- Forms one field of a glass table's top and the lid of the air room below it. Felt is glued on it.
- Field: 1749 (x) x 1124 mm (y), between edge trims and two bar slots. Datum: its centre.
- Frame tubes, 40 mm wide, run along y at x = -852.5, -357.5, 42.5, 442.5 and 845.5, with M5 threads at y = ±400.
- Polyurethane sealant shuts the air room. It beds the field on the first and last tube and on the frame's rims at about y = ±533, not on the three inner tubes.
- Felt: 3 mm air holes at 130 mm pitch, eight rows about y = 0, three columns about each of x = -605.5, -157.5, 242.5 and 644.5. It may lie 2 mm off.
- Trim screws, 4 mm: from above at x = -857.5, y = 0 and ±495; into the outer long edge at x = -777.5, -277.5, 222.5 and 722.5. The trim hides 29 mm of edge.
- Air below: up to 2 kPa. Oil and damp.
- 160 a year, half with each long edge outward.

Plywood takes glue and wood screws, and a panel saw cuts it to size. Steel plate would need every trim hole tapped and would weigh several times as much. The grade must be waterproof.

I choose 25 mm. The air pushes the board up, so a tube supports it only where it is held down. On the three inner tubes that is at two screws, 800 mm apart. At 2 kPa, with a modulus of 6 GPa, a strip between them bows 5 x 0.002 x 800⁴ / (384 x 6000 x 25³ / 12) = 1.4 mm. The sealant must therefore run along the inner tubes too, where the air pulls it, on the 20 mm flat between a tube's rounded corners, with only about 0.002 x 448 / 20 = 0.04 N/mm². The widest span is then 495 mm, and the bow 1.4 x (495 / 800)⁴ = 0.2 mm. The trim still covers the edge.

The 96 air holes are 8 mm wide, so a 3 mm felt hole stays open when the felt lies 2 mm off. Ten countersunk holes take M5 screws, whose heads must lie below the felt.

Trim pilots are 2.8 mm. I drill them in both long edges, which makes the board symmetrical, so one template and one part serve both sides of the table.

CAD program (build123d, mm):

```python
"""Left deck."""

from collections import defaultdict, namedtuple
from build123d import *

TABLE_L = 3200
TABLE_W = 2300
DECK_T = 25
TRIM_T = 3
DECK_X, DECK_Y = TABLE_L / 2 - TRIM_T, TABLE_W / 2 - TRIM_T
SLOT_W, CROSS_X = 46, 175  # the bars' slots; the cross bar lies right of the middle
DECK_W, DECK_MID = DECK_Y - SLOT_W / 2, (DECK_Y + SLOT_W / 2) / 2
DECK_SPAN = {"left": (-DECK_X, CROSS_X - SLOT_W / 2), "right": (CROSS_X + SLOT_W / 2, DECK_X)}
DECK_SCREW_Y = (DECK_MID - 400, DECK_MID + 400)
AIR_PITCH = 130
AIR_ROWS = 8
AIR_DECK_D = 8
SIDE_TRIM_X, END_TRIM_Y, END_TRIM_X = (-1500, -1000, -500, 0, 500, 1000, 1500), (-1080, -DECK_MID, -90, 90, DECK_MID, 1080), 1580
JOIST_W = 40
FRAME_X = 1595
END_TUBE_X, SPINE_Y = FRAME_X - JOIST_W / 2, 52
RIB_X = {"left": CROSS_X - SPINE_Y, "right": CROSS_X + SPINE_Y}
JOIST_X = {"left": (-1080, -680, -280), "right": (660, 1080)}
BEARING_X = {"left": (-END_TUBE_X, *JOIST_X["left"], RIB_X["left"]), "right": (RIB_X["right"], *JOIST_X["right"], END_TUBE_X)}
RIGHT = (1, 0, 0)
FAR = (0, 1, 0)
UP = (0, 0, 1)
DOWN = (0, 0, -1)
SIDES, CUT = (-1, 1), Mode.SUBTRACT
Drilling = namedtuple("Drilling", "at along d depth tap tap_depth sink seat blind ream pitch", defaults=(0, 0, 0, None, False, False, 0))


def at(point, z=UP, x=None):
    """A place: its origin, and where a piece's z and x point."""
    return Plane(point, x_dir=x or (FAR if abs(z[0]) > 0.9 else RIGHT), z_dir=z).location


def spaced(count, pitch):
    return [(k - (count - 1) / 2) * pitch for k in range(count)]


def drilled(d, points, along, wall, sink=0, seat=None):
    """Holes through a wall; sink: a countersink's diameter; seat: a counterbore's diameter and depth."""
    return [Drilling(p, along, d, wall + 1, sink=sink, seat=seat) for p in points]


def pilot(d, points, along, depth):
    return [Drilling(p, along, d, depth, blind=True) for p in points]


def bore(holes):
    """Drills the piece that is being built; threads are plain, at the major diameter."""
    kinds = defaultdict(list)
    for hole in holes:
        kinds[hole[2:]].append(at(hole.at, tuple(-v for v in hole.along)))
    for (d, depth, tap, tap_depth, sink, seat, is_blind, *_), places in kinds.items():
        mouth = (sink / 2, 0), (d / 2, (d - sink) / 2)
        mouth = mouth if sink else ((seat[0] / 2, 0), (seat[0] / 2, -seat[1]), (d / 2, -seat[1])) if seat else ((tap / 2, 0), (tap / 2, -tap_depth), (d / 2, -tap_depth)) if tap else ((d / 2, 0),)
        with Locations(*places):
            add(turned([(0, 0), *mouth, (d / 2, -depth), (0, -depth - 0.3 * d * is_blind)]), mode=CUT)


def outline(points, radius=0, plane=Plane.XY):
    with BuildSketch(plane) as sketch:
        Polygon(*(points if sum(a[0] * b[1] - a[1] * b[0] for a, b in zip(points, [*points[1:], points[0]])) > 0 else points[::-1]), align=None)
        if radius:
            fillet(sketch.vertices(), radius)
    return sketch.sketch


def turned(profile):
    """A round body about z from (radius, z) points."""
    with BuildPart() as body:
        revolve(outline(profile, plane=Plane.XZ), Axis.Z)
    return body.part


Stock = namedtuple("Stock", "axis section length holes", defaults=((),))


def rect(w, h):
    return {"type": "rect", "w": w, "h": h}


def air_holes(side):
    """Three columns in each bay between the joists; x as in the table, y from the field's middle."""
    bays = zip(BEARING_X[side], BEARING_X[side][1:])
    return [(round((a + b) / 2) + x, y) for a, b in bays for x in spaced(3, AIR_PITCH) for y in spaced(AIR_ROWS, AIR_PITCH)]


def deck(side):
    (a, b), top = DECK_SPAN[side], DECK_T / 2
    mid, end = (a + b) / 2, -END_TRIM_X if side == "left" else END_TRIM_X
    holes = drilled(AIR_DECK_D, [(x - mid, y, top) for x, y in air_holes(side)], DOWN, DECK_T)
    holes += drilled(5.5, [(x - mid, y - DECK_MID, top) for x in BEARING_X[side] for y in DECK_SCREW_Y], DOWN, DECK_T, sink=11.2)
    holes += pilot(2.8, [(end - mid, y - DECK_MID, top) for y in END_TRIM_Y if y > 0], DOWN, 18)
    for s in SIDES:
        holes += pilot(2.8, [(x - mid, s * DECK_W / 2, 0) for x in SIDE_TRIM_X if a < x < b], (0, -s, 0), 24)
    return Stock("X", rect(DECK_W, DECK_T), b - a, holes)


stock = deck("left")

s = stock.section
with BuildPart() as bar:
    with BuildSketch({"X": Plane.YZ, "Y": Plane.ZX, "Z": Plane.XY}[stock.axis].offset(-stock.length / 2)):
        if s["type"] == "box":
            RectangleRounded(s["w"], s["h"], s["r"])
            RectangleRounded(s["w"] - 2 * s["wall"], s["h"] - 2 * s["wall"], s["r"] - s["wall"], mode=CUT)
        elif s["type"] == "rect":
            RectangleRounded(s["w"], s["h"], s["r"]) if "r" in s else Rectangle(s["w"], s["h"])
        elif s["type"] == "angle":
            Rectangle(s["w"], s["wall"], align=Align.MIN)
            Rectangle(s["wall"], s["h"], align=Align.MIN)
        elif s["type"] == "tube":
            Circle(s["d"] / 2)
            Circle(s["d"] / 2 - s["wall"], mode=CUT)
        else:
            add(outline(s["outline"]))
            for void in s["holes"]:
                add(outline(void), mode=CUT)
    extrude(amount=stock.length)
    bore(stock.holes)

result = bar.part
```
